Joins the output of a robot's roll reducer to the wrist housing. Datum: the reducer's output face, with distances forward along the roll axis.

- Reducer: output 128 mm across, standing 5 mm proud of its fixed case; sixteen M8 threads, 15 mm deep, on a 90 mm circle. Fixed screw heads reach to −8 mm at 91 mm radius.
- Wrist housing: rear face at 18 mm, 110 mm bore with a 2 mm O-ring in the 2.8 mm chamfer of its mouth, eight 11 mm holes on a 142 mm circle through a 16 mm flange with the screws put in from the front, and one 8 mm dowel on that circle.
- A turning coupling, 41 mm across, passes through the middle.
- Forearm, fixed: a zero dot at 107 mm radius, 44 mm behind the datum. At roll zero the housing's dowel is in line with it.
- Torque 1,900 N m at peak, with about 1 kN m of bending.
- Both joints must be centred, and the roll zero must be visible from outside.
- Dust and oil mist; 400 a year.

Two bolt circles of different size have to meet within 18 mm. Each set of screws is therefore fitted from the front: M8 through the adapter into the reducer, then M10 through the housing into the adapter.

The M8 heads sit in counterbores 13 mm deep, below the front spigot's face. At 24 kN each, friction holds 16 × 24 × 0.15 × 0.045 = 2.6 kN m, above the 1.9 kN m peak. That takes screws of class 10.9; class 8.8, at 17 kN, would hold only 1.8 kN m. The M10 threads run through 22 mm of steel.

C45 gives strong threads, and a disc with steps on both sides is a turned part. A 4 mm deep recess centres it on the reducer's 128 mm output, and its rim stops 1 mm short of the fixed case. In front, a spigot 7 mm long centres the housing, and the face round it squeezes the O-ring. The 48 mm bore leaves 3.5 mm round the coupling. A drilled dot on the 190 mm rim marks zero. The rim is painted where it shows; the clamped faces, centring seats and threads stay bare.

CAD program (build123d, mm):

```python
"""Roll adapter."""

import math
from typing import NamedTuple
from build123d import *

X, Y, Z = Vector(1, 0, 0), Vector(0, 1, 0), Vector(0, 0, 1)
PITCH = {3: 0.5, 4: 0.7, 5: 0.8, 6: 1, 8: 1.25, 10: 1.5, 12: 1.75, 16: 2, 20: 2.5}
LEAD_IN = 0.6
WIDE_PLAY = 0.12


class Holes(NamedTuple):
    """Like holes in a face, whose plane looks out of the metal. kind: drill, tap or ream; sink: a counterbore's diameter and depth."""

    plane: Plane
    points: list
    d: float
    depth: float
    kind: str = "drill"
    through: bool = True
    sink: tuple = (0, 0)
    fine: float = 0

    @property
    def pitch(self):
        return self.fine or PITCH[self.d]

    @property
    def core(self):
        return self.d - self.pitch

    @property
    def core_depth(self):
        return self.depth + 2.5 * self.pitch

    def places(self, frame, lift=0):
        """Where the heads bear."""
        return [frame * self.plane.location * Pos(x, y, lift - self.sink[1]) for x, y in self.points]


class Seat(NamedTuple):
    """A bored seat about the plane's origin; its floor runs in to the diameter inner, or it has none."""

    plane: Plane
    d: float
    depth: float
    inner: float = None
    lead: float = LEAD_IN


class Keyway(NamedTuple):
    """DIN 6885 A, on the +X side of a shaft of diameter d, with its middle at z."""

    d: float
    z: float
    width: float
    length: float

    @property
    def floor(self):
        return self.d / 2 - KEY[self.width][1]

    @property
    def roof(self):
        return self.d / 2 + KEY[self.width][2]


class Teeth(NamedTuple):
    module: float
    count: int
    z0: float
    z1: float

    @property
    def tip(self):
        return self.module * (self.count / 2 + 1)


class Mitre(NamedTuple):
    """Straight full-depth teeth on a 45 degree cone whose apex is the origin; the wheel lies below it."""

    count: int
    face: float
    dish: float  # apex to the hollow front
    back: float  # apex to the back face

    @property
    def cone(self):
        return MITRE_MODULE * self.count / math.sqrt(2)


class Round(NamedTuple):
    """A turned piece: its half section as (radius, z) corners, and what is cut into it. A third number is a corner's radius; 0 leaves it sharp."""

    corners: list
    holes: tuple = ()
    grooves: tuple = ()
    keyway: Keyway = None
    hub_key: Keyway = None
    teeth: Teeth = None
    mitre: Mitre = None
    hub_spline: Teeth = None
    edge: float = 0.5


KEY = {5: (5, 3, 2.3), 6: (6, 3.5, 2.8), 10: (8, 5, 3.3)}  # width: height, depth in shaft, in hub
DOWEL = {8: (20, 1.6), 10: (30, 2), 12: (40, 2.5)}  # ISO 8734: length and lead; half of it is pressed into one side of a joint, and both holes are blind
BACKLASH = 0.08
MITRE_MODULE, MITRE_ANGLE, MITRE_ADDENDUM, MITRE_DEDENDUM, MITRE_BACKLASH = 2.5, 20, 2.5, 3, 0.1  # the backlash is a pair's


def face(at, normal, x=None):
    """A plane; unless told, its x is the piece's X, or Y where it looks along X."""
    return Plane(origin=at, x_dir=x or (Y if abs(Vector(normal).X) > 0.99 else X), z_dir=normal)


def level(z, normal=Z):
    return face((0, 0, z), normal)


def polar(r, degrees):
    return r * math.cos(math.radians(degrees)), r * math.sin(math.radians(degrees))


def circle(r, count, start=0):
    return [polar(r, start + 360 * k / count) for k in range(count)]


def dowelled(plane, d, *points):
    return Holes(plane, list(points), d, DOWEL[d][0] / 2 + 1, "ream", False)


def zero_mark(at, normal, depth=2):
    """A drilled dot. With its axis at zero it stands by a pointer or a second dot, which tells the motor's turn; the encoder tells the rest."""
    return Holes(Plane(origin=at, z_dir=normal), [(0, 0)], 3, depth, through=False)


def spline_bore(spline):
    return spline.module * (spline.count / 2 - 0.8)


def on_cone(along, high):
    """Radius and z of a point that lies along a mitre's pitch cone and high above it."""
    return (along + high) / math.sqrt(2), (high - along) / math.sqrt(2)


FORE_L = 1730


class Compact(NamedTuple):
    """A short cycloidal unit for the wrist: the flange seats on z = 0, and the input comes from below."""

    d: float
    flange: float
    bolt_r: float
    bolt: int
    body: float
    depth: float
    out_z: float
    out_d: float
    out_bolts: list
    shaft: float
    in_z: float

    @property
    def o_ring(self):
        return self.body / 2 + 2.5

    @property
    def holes(self):
        return Holes(level(self.flange), circle(self.bolt_r, 16, 11.25), self.bolt * 1.1, self.flange)

    @property
    def taps(self):
        return Holes(level(self.out_z), self.out_bolts, 8, 15, "tap", False)


ROLL_RV = Compact(200, 14, 91, 8, 160, 40, 30, 128, circle(45, 16, 11.25), 62, -48)
OUT_SPIGOT = 4
ROLL_SEAT = 1460
WRIST_REAR = -222
ADAPTER_T = FORE_L + WRIST_REAR - ROLL_SEAT - ROLL_RV.out_z
ADAPTER_R, NECK_R, NECK_BORE, NECK_SPIGOT = 95, 71, 110, 7
NECK_SCREWS = circle(NECK_R, 8, 22.5)
ROLL_ADAPTER = Round([(24, 0), (ROLL_RV.out_d / 2, 0), (ROLL_RV.out_d / 2, -OUT_SPIGOT), (ADAPTER_R, -OUT_SPIGOT), (ADAPTER_R, ADAPTER_T), (NECK_BORE / 2 - WIDE_PLAY / 2, ADAPTER_T), (NECK_BORE / 2 - WIDE_PLAY / 2, ADAPTER_T + NECK_SPIGOT), (24, ADAPTER_T + NECK_SPIGOT)],
                     (Holes(level(ADAPTER_T + NECK_SPIGOT), ROLL_RV.taps.points, 9, ADAPTER_T + NECK_SPIGOT, sink=(14, 13)), Holes(level(ADAPTER_T), NECK_SCREWS, 10, ADAPTER_T + OUT_SPIGOT, "tap"),
                      dowelled(level(ADAPTER_T), 8, (NECK_R, 0)), zero_mark((ADAPTER_R, 0, 2), X)))


def outline(points):
    """A sketch through corners (x, y) or (x, y, radius)."""
    with BuildSketch() as sketch:
        with BuildLine():
            Polyline(*[p[:2] for p in points], close=True)
        make_face()
        for x, y, r in (p for p in points if len(p) > 2 and p[2]):
            fillet(sketch.vertices().sort_by_distance((x, y, 0))[0], r)
    return sketch.sketch


def spun(points, at=Plane.XY):
    """A solid of revolution about the Z of a plane, from (radius, z) corners."""
    half = at.location * Plane.XZ.location * outline(points)
    with BuildPart() as part:
        revolve(half, Axis(at.origin, at.z_dir))
    return part.part


def slab(sketch, at, height, edge=0, taper=0):
    """A sketch extruded from a plane, with rounded edges."""
    flat = at.location * sketch
    with BuildPart() as part:
        extrude(flat, height, dir=at.z_dir, taper=taper)
        if edge:
            ends = part.faces().sort_by(Axis(at.origin, at.z_dir))
            fillet(ends[-1].edges() + ([] if taper else ends[0].edges()), edge)
    return part.part


def oblong(w, h, r):
    with BuildSketch() as sketch:
        if 2 * r < h:
            RectangleRounded(w, h, r)
        else:
            SlotOverall(w, h)
    return sketch.sketch


def hollows(cut):
    """What a seat, or each of a set of holes, takes out of the metal."""
    r = cut.d / 2
    if isinstance(cut, Seat):
        mouth = [(r, -cut.lead), (r + cut.lead, 0)] if cut.lead else [(r, 0)]
        return [spun([(0, -cut.depth), (r, -cut.depth), *mouth, (0, 0)], cut.plane)]
    tip = [(0, -cut.core_depth), (cut.core / 2, -cut.core_depth), (cut.core / 2, -cut.depth)] if cut.kind == "tap" and not cut.through else [(0, -cut.depth)]
    mouth = [(r, -cut.sink[1]), (cut.sink[0] / 2, -cut.sink[1]), (cut.sink[0] / 2, 0)] if cut.sink[0] else [(r, 0)]
    hole = spun([*tip, (r, -cut.depth), *mouth, (0, 0)])
    return [cut.plane.location * Pos(x, y) * hole for x, y in cut.points]


def machine(*cuts):
    """Cuts seats and holes into the piece that is being built."""
    if cuts:
        add([hollow for cut in cuts for hollow in hollows(cut)], mode=Mode.SUBTRACT)


def broken(piece):
    """A turned piece's corners, with a chamfer on each square outer one."""
    points, out = piece.corners, []
    for a, b, c in zip(points[-1:] + points, points, points[1:] + points[:1]):
        u, v = Vector(b[0] - a[0], b[1] - a[1]), Vector(c[0] - b[0], c[1] - b[1])
        if len(b) == 2 and b[0] and u.normalized().cross(v.normalized()).Z > 0.99:
            size = min(piece.edge, 0.4 * u.length, 0.4 * v.length)
            out += [tuple(Vector(*b) + w.normalized() * size)[:2] for w in (-u, v)]
        else:
            out.append(b)
    return out


def tooth_gap(t):
    """What a hob of 20 degrees leaves between two teeth, on +X."""
    m, pitch_r, slope, corner = t.module, t.module * t.count / 2, math.radians(20), 0.2 * t.module
    half = math.pi * m / 4 + BACKLASH / 2

    def rolled(x, deep, normal, r=0):
        run = deep / math.tan(normal)
        across, out = run + r * math.cos(normal), pitch_r - deep - r * math.sin(normal)
        return polar(math.hypot(across, out), math.degrees((x - run) / pitch_r + math.atan2(across, out)))

    flat = half - 1.25 * m * math.tan(slope) - corner * math.tan(math.radians(35))
    root = [rolled(flat, 1.25 * m - corner, math.radians(a), corner) for a in (90, 38, 20)]
    flank = [root[2]] + [rolled(half - deep * math.tan(slope), deep, slope) for deep in (0, -m)]
    with BuildSketch() as gap:
        with BuildLine():
            for side in (1, -1):
                for arc in (root, flank):
                    ThreePointArc(*[(x, side * y) for x, y in arc])
            (x, y), (u, v) = root[0], flank[2]
            Line((x, y), (x, -y))
            Polyline((u, v), (u + m, 0), (u, -v))
        make_face()
    return gap.sketch


def spline_hole(t):
    """The corners of the broach for a hub that slides on those teeth."""
    pitch_r, slope = t.module * t.count / 2, math.radians(20)
    flank = []
    for r in (spline_bore(t) - 0.05, pitch_r, t.tip + 0.1):
        lean = math.acos(min(1, pitch_r * math.cos(slope) / r))
        flank.append((r, 90 / t.count + math.degrees(math.tan(slope) - slope - math.tan(lean) + lean)))
    return [polar(r, (k + 0.5) * 360 / t.count + side * half) for k in range(t.count) for side in (-1, 1) for r, half in flank[::-side]]


def mitre_flank(m):
    """Points (across, high) of a flank at the large end: the involute of the back cone."""
    slope = math.radians(MITRE_ANGLE)
    points = []
    for high in (-MITRE_DEDENDUM, *(share * MITRE_ADDENDUM for share in (-0.7, -0.4, 0, 0.5, 1.2))):
        lean = math.acos(min(1, m.cone * math.cos(slope) / (m.cone + high)))
        turn = (math.pi * MITRE_MODULE + MITRE_BACKLASH) / 4 / m.cone + math.tan(lean) - lean - math.tan(slope) + slope
        points.append(((m.cone + high) * math.sin(turn), (m.cone + high) * math.cos(turn) - m.cone))
    return points


def mitre_gap(m):
    """One gap, on +X; its flanks run to the apex."""
    with BuildPart() as gap:
        for along in (m.cone - m.face - 1, m.cone + 1):
            r, z = on_cone(along, 0)
            flank = [(x * along / m.cone, y * along / m.cone) for x, y in mitre_flank(m)]
            with BuildSketch(Plane(origin=(r, 0, z), x_dir=Y, z_dir=(1, 0, -1))):
                with BuildLine():
                    Spline(*flank)
                    Spline(*[(-x, y) for x, y in flank])
                    for x, y in (flank[0], flank[-1]):
                        Line((x, y), (-x, y))
                make_face()
        loft(ruled=True)
    return gap.part


def cut_keyway(key):
    add(slab(oblong(key.length, key.width, key.width), face((key.floor, 0, key.z), X, Z), KEY[key.width][0]), mode=Mode.SUBTRACT)


def ring(bore, d, z0, z1):
    return spun([(bore / 2, z0), (d / 2, z0), (d / 2, z1), (bore / 2, z1)])


piece = ROLL_ADAPTER

with BuildPart() as part:
    add(spun(broken(piece)))
    for g in piece.grooves:
        add(ring(g.d, g.d + 6, g.z, g.z + g.width), mode=Mode.SUBTRACT)
    if t := piece.teeth:
        gap = slab(tooth_gap(t), level(t.z0), t.z1 - t.z0)
        with PolarLocations(0, t.count):
            add(gap, mode=Mode.SUBTRACT)
    if piece.mitre:
        gap = mitre_gap(piece.mitre)
        with PolarLocations(0, piece.mitre.count):
            add(gap, mode=Mode.SUBTRACT)
    if t := piece.hub_spline:
        add(slab(outline(spline_hole(t)), level(t.z0 - 2), t.z1 - t.z0 + 4), mode=Mode.SUBTRACT)
    if piece.keyway:
        cut_keyway(piece.keyway)
    if piece.hub_key:
        Box(piece.hub_key.roof, piece.hub_key.width, 2 * FORE_L, align=(Align.MIN, Align.CENTER, Align.CENTER), mode=Mode.SUBTRACT)
    machine(*piece.holes)

result = part.part
```
